Needed: the moving piece of an end stop that lets a robot's base turn a full circle. Distances are outward from the turning axis, and sideways from the line on which both ends of the turn meet.

- A 30 mm pin under the turning part runs on a 222 mm radius and arrives from either side. It must be halted 6 mm past the line.
- The piece moves sideways in a pocket that reaches from 207 to 307 mm outward, 127 mm to each side and 26 mm high under its cover. Its inner wall stands only 7 mm above the floor, so that the pin passes over it. The pin's end hangs 11 mm above the floor.
- Two buffers, 40 mm across, are centred 254 mm outward. Their faces are 55 mm to each side of the line.
- A cover plate closes the pocket from 288 mm outward.
- Load: 22 kN from the drive, 70 kN in a runaway.
- It must not jam. Dusty; 300 a year.

The pin pushes one side of the piece and the buffer stops the other. That fixes the width between them: 55 - 15 - 6 = 34 mm.

Pin and buffer do not lie in line. They are 32 mm apart outward, so the force also tries to turn the piece in its pocket. I give the 34 mm stem a cross bar at its outer end, 84 mm long and 28 wide. This T has 1 mm of play at nose and back, and the bar's length keeps it from cocking. The cover plate lies over the bar and holds the piece down.

It is 25 mm thick, so the pin bears on 14 mm of height. Round on flat, it touches along a line. With 115,400 MPa as the contact modulus of steel on steel, the peak pressure is √(70,000 × 115,400 / (π × 14 × 15)) = 3,500 MPa in a runaway, and 1,960 MPa at the drive's 22 kN. Both are past the 1,200 MPa or so at which tempered steel with a yield strength of 650 MPa starts to give, so the pin presses a flat into the stem's side. At three times the yield strength, the runaway's flat is 70,000 / (14 × 1,950) = 2.6 mm wide and 2.6² / (8 × 15) = 0.06 mm deep. That does no harm, as this side never touches the pocket. The offset bends the stem by at most 70 × 32 = 2,240 N m, or 465 MPa. Mild steel would yield, so I cut it from tempered 42CrMo4 plate by laser. The flat outline needs no other shaping, but rolled 25 mm plate can come up to 1.3 mm too thick, and would then jam under the cover. So the plate is measured first, and any over 25.5 mm is milled down to 25; the cut edges are deburred.

CAD program (FreeCAD, mm):

```python
"""Stop slide. Outward from the turning axis is -X, sideways is Y; z = 0 is the pocket's floor."""

import FreeCAD as App
import Part
from FreeCAD import Vector


def mirrored(half, across=1):
    """A half outline or pattern, and its image with coordinate 0 or 1 turned round."""
    return half + [tuple(-c if k == across else c for k, c in enumerate(p)) for p in reversed(half)]


STOP_T = 25
STOP_NOSE = -208
STOP_BAR = -278
STOP_BACK = -306
STEM_W = 34
BAR_L = 84


def prism(places, a, b):
    """Extrudes an outline along Z, from a to b."""
    points = [Vector(u, v, a) for u, v in places]
    return Part.Face(Part.makePolygon(points + points[:1])).extrude(Vector(0, 0, b - a))


slide = prism(mirrored([(STOP_NOSE, STEM_W / 2), (STOP_BAR, STEM_W / 2), (STOP_BAR, BAR_L / 2), (STOP_BACK, BAR_L / 2)]), 0, STOP_T)

# Upright edges: the bar's back corners, then all the others
back = [e for e in slide.Edges if abs(e.CenterOfMass.z - STOP_T / 2) < 0.01 and e.CenterOfMass.x < STOP_BAR - 1]
slide = slide.makeFillet(10, back)
front = [e for e in slide.Edges if abs(e.CenterOfMass.z - STOP_T / 2) < 0.01 and e.CenterOfMass.x > STOP_BAR - 1]
slide = slide.makeFillet(3, front)

result = slide
Part.show(result)
```
